Across the front of a driverless vehicle's deck runs a soft edge that must stop the vehicle when it touches something at creep speed.

- It grips a straight aluminium carrier of T section: neck 12 mm high and 3 mm deep, head 20 mm high and 3 mm deep. The carrier is 712 mm long, and its screws are sunk.
- Inside it holds an adhesive contact strip, 6 mm deep, 12 mm high and 684 mm long, which signals when pressed from the front. The vehicle then brakes at 0.8 m/s2.
- The contact strip's lead leaves to the rear, 335 mm from the middle.
- Caps will be glued to both ends; each has a plug 14 mm long.
- Room: 40 mm deep from the wall, 35 mm high, 740 mm long.
- It must spring back after each touch, and stand knocks and daily disinfectant.
- It can be replaced without loosening the carrier.
- 40 a year.

The section is the same along the whole length, so this is an extruded profile, cut to 716 mm. EPDM springs back and stands water and cleaning agents.

The profile is 39 mm deep and 28 mm high, with 5 mm radii on its front edges. That leaves 1 mm of the room's depth for the extrusion's tolerance. The rear has a T-shaped groove, drawn at the carrier's own size because the rubber is stretched over it. It is extruded 1 mm lower, 11 mm at the neck and 19 mm at the head, so that it sits tight. The rubber slides or presses on and grips by its lips, so the carrier stays screwed down.

In front of the groove, 3 mm of rubber closes off a chamber 27 mm deep and 22 mm high. The contact strip sticks to the chamber's back. A rib on the 3 mm front wall, 4 mm thick and 19 mm long, ends 2 mm before it. So the edge signals after 2 mm, and then the rib folds.

The rib is there because the vehicle runs on after the signal: with a delay of 0.05 s, 11 mm from 0.1 m/s and 2 mm from 0.03 m/s. If the front wall itself had to reach the contact strip, only 12 mm of solid rubber and contact strip would be left. They give about 2 mm, enough for just 0.03 m/s. With the rib, the chamber's 27 mm less 6 mm of contact strip, 2 mm of gap and 8 mm of folded rib leave 11 mm, and the solid rubber's 2 mm make it 13 mm. So the profile is safe up to 0.1 m/s, and the creep speed must be limited to that.

In EPDM of 60 Shore A, the rib bears about 50 N on a length of 100 mm before it folds. The contact strip must signal at less, which the first length from the die has to show.

The chamber is open at both ends for the caps' plugs. Each plug ends 2 mm short of the contact strip, and the rib is cut away for 15 mm at each end to let it in. The caps' designer is asked to make the caps 39 mm deep as well, with plugs that fill the 27 mm chamber. One 5 mm hole is pierced through the back for the lead.

The part in OpenSCAD (millimetres):

```openscad
// Bumper strip.

$fn = 96;

STRIP_H = 28;
STRIP_T = 39;
STRIP_X = 358;
CARRIER_T = 6;
CHAMBER_BACK = 9;
RIB_TIP = 17;  // 2 before the contact strip, which is 6 deep
RIB_T = 4;
RIB_X = 343;  // leaves room for the caps' plugs
EDGE_LEAD_X = 335;
EDGE_LEAD_D = 5;

eps = 0.01;

// Extrudes a (y, z) section along X.
module along_x(start, end) {
    translate([start, 0, 0])
        rotate([90, 0, 90])
            linear_extrude(height = end - start)
                children();
}

module box_of(u0, u1, v0, v1) {
    translate([u0, v0])
        square([u1 - u0, v1 - v0]);
}

// The strip's outline: u runs out from the wall behind the carrier.
module strip_section(r = 5) {
    hull() {
        box_of(0, STRIP_T - r, -STRIP_H / 2, STRIP_H / 2);
        for (side = [-1, 1])
            translate([STRIP_T - r, side * (STRIP_H / 2 - r)])
                circle(r);
    }
}

module carrier_section() {
    polygon([
        [-eps, -6], [3, -6], [3, -10], [CARRIER_T, -10],
        [CARRIER_T, 10], [3, 10], [3, 6], [-eps, 6]
    ]);
}

module strip_chamber() {
    offset(r = 2)
        offset(delta = -2)
            box_of(CHAMBER_BACK, STRIP_T - 3, -STRIP_H / 2 + 3, STRIP_H / 2 - 3);
}

difference() {
    union() {
        along_x(-STRIP_X, STRIP_X)
            difference() {
                strip_section();
                carrier_section();
                strip_chamber();
            }
        // The rib presses the contact strip early, then folds while the vehicle stops.
        along_x(-RIB_X, RIB_X)
            box_of(RIB_TIP, STRIP_T - 2, -RIB_T / 2, RIB_T / 2);
    }
    translate([-EDGE_LEAD_X, 0, 0])
        rotate([-90, 0, 0])
            cylinder(d = EDGE_LEAD_D, h = CHAMBER_BACK + 1);  // stops short of the rib
}
```
